Home switches from one batch click up to 1.5 mm early or late, so each needs a mount that can be shifted and locked. Datum: midway between the switch's two M2 screws, which sit 6.5 mm apart across the direction of travel; +x points at the approaching part.

The switch is 12.8 mm wide and 5.8 mm thick, and lies on the mount. The approaching part stops at x 6.1 and must never hit the mount. One M3 screw holds the mount to a flat face at x −13. A hexagonal spacer begins at x −21.3. Both figures are for the middle of the adjustment.

Only the switch lever's light force acts on it. There is no access behind for nuts on the M2 screws. Three per machine, 6,000 a year.

With no room for nuts, the mount must hold the M2 threads itself. In 2.5 mm steel they get six turns; the flat piece is laser-cut, tapped and blackened.

The M3 screw sits in a slot 3.4 mm wide, its end centres 4 mm apart. With the screw's 0.4 mm of play that gives 4.4 mm of travel, 2.2 mm either way, which covers the switch's 1.5 mm scatter with some left for the setting.

The length is boxed in from both ends. The nose ends at x 3.5; shifted 2.2 mm forward it is at 5.7, still short of the part's stop at 6.1. The tail ends at x −19; shifted 2.2 mm back it reaches −21.2, just clear of the spacer at −21.3. That makes 22.5 mm in all. At 13 mm it covers the switch's full 12.8 mm width. The corners are rounded by 1.5 mm.

The part in FreeCAD (millimetres):

```python
"""Switch seat."""

import FreeCAD as App
import Part
from FreeCAD import Vector

M3 = 3.4
SEAT_SIZE, SEAT_R, SEAT_NOSE = (22.5, 13, 2.5), 1.5, 3.5  # carries a home switch; SEAT_NOSE: from the switch's screws to its end
SEAT_SCREW, SEAT_TRAVEL = -13, 4  # its slot takes up the switch's scatter of 1.5 either way
SWITCH_HOLES = 6.5
SIDES = (-1, 1)  # of the datum, along y
SEAT_HOLES = [(0, a * SWITCH_HOLES / 2) for a in SIDES]


def slot_face(x, travel, width):
    x0, x1, r = x - travel / 2, x + travel / 2, width / 2
    return Part.Face(Part.Wire([
        Part.LineSegment(Vector(x0, -r, 0), Vector(x1, -r, 0)).toShape(),
        Part.Arc(Vector(x1, -r, 0), Vector(x1 + r, 0, 0), Vector(x1, r, 0)).toShape(),
        Part.LineSegment(Vector(x1, r, 0), Vector(x0, r, 0)).toShape(),
        Part.Arc(Vector(x0, r, 0), Vector(x0 - r, 0, 0), Vector(x0, -r, 0)).toShape(),
    ]))


length, width, thickness = SEAT_SIZE
seat = Part.makeBox(length, width, thickness, Vector(SEAT_NOSE - length, -width / 2, 0))
corners = [e for e in seat.Edges if abs(e.CenterOfMass.z - thickness / 2) < 1e-6]
seat = seat.makeFillet(SEAT_R, corners)

slot = slot_face(SEAT_SCREW, SEAT_TRAVEL, M3).extrude(Vector(0, 0, thickness + 2))
slot.translate(Vector(0, 0, -1))
holes = [Part.makeCylinder(1, thickness + 2, Vector(x, y, -1)) for x, y in SEAT_HOLES]

result = seat.cut([slot] + holes)
Part.show(result)
```
